A safety switch watches whether a machine's hood door is shut. It needs a mount on the hood's side wall.

- The switch is an M8x1 threaded barrel, 35 mm long, held by two nuts 13 mm across flats and 4 mm thick. It looks forward at the door frame's edge.
- Its axis is parallel to the wall, 11 mm from it. The wall is 1.5 mm steel.
- Its face must stand 1.5 mm from the shut door's frame and be adjustable. Its range is 3 mm.
- A door stop begins 25 mm below the axis, and a gas strut's eye 57 mm above it.
- The lead may be snagged with 50 N.
- Indoors, painted with the hood. Quantity: 100 a year.

The mount is a small flat plate standing square to the wall, laser-cut from 4 mm S235 and welded along one edge. No bend is needed, because the barrel runs parallel to the wall and passes straight through.

The plate is 22 mm wide, which puts the hole in its middle at the required 11 mm. It can then be welded either way round. Nuts 13 mm across flats leave more than 3 mm for the weld. At 30 mm high it ends 15 mm below the axis, 10 mm clear of the door stop.

The 8.5 mm hole is plain. The two nuts clamp the plate between them and set the gap to the door. A 50 N snag is worst when it pulls sideways at the barrel's rear end, 27 mm behind the plate's middle. It puts 1350 N mm on 30 x 4² / 6 = 80 mm³, about 17 MPa, so the plate does not bend for good.

CAD program (CadQuery, mm):

```python
"""Switch tab."""

import cadquery as cq

GUSSET_T = 4
CHEEK_T = 6
CHEEK_IN = 8
SWITCH_TAB = 30
CHEEK_MID = CHEEK_IN + CHEEK_T / 2

result = (
    cq.Workplane("XY")
    .rect(2 * CHEEK_MID, SWITCH_TAB)
    .circle(8.5 / 2)
    .extrude(GUSSET_T)
)
```
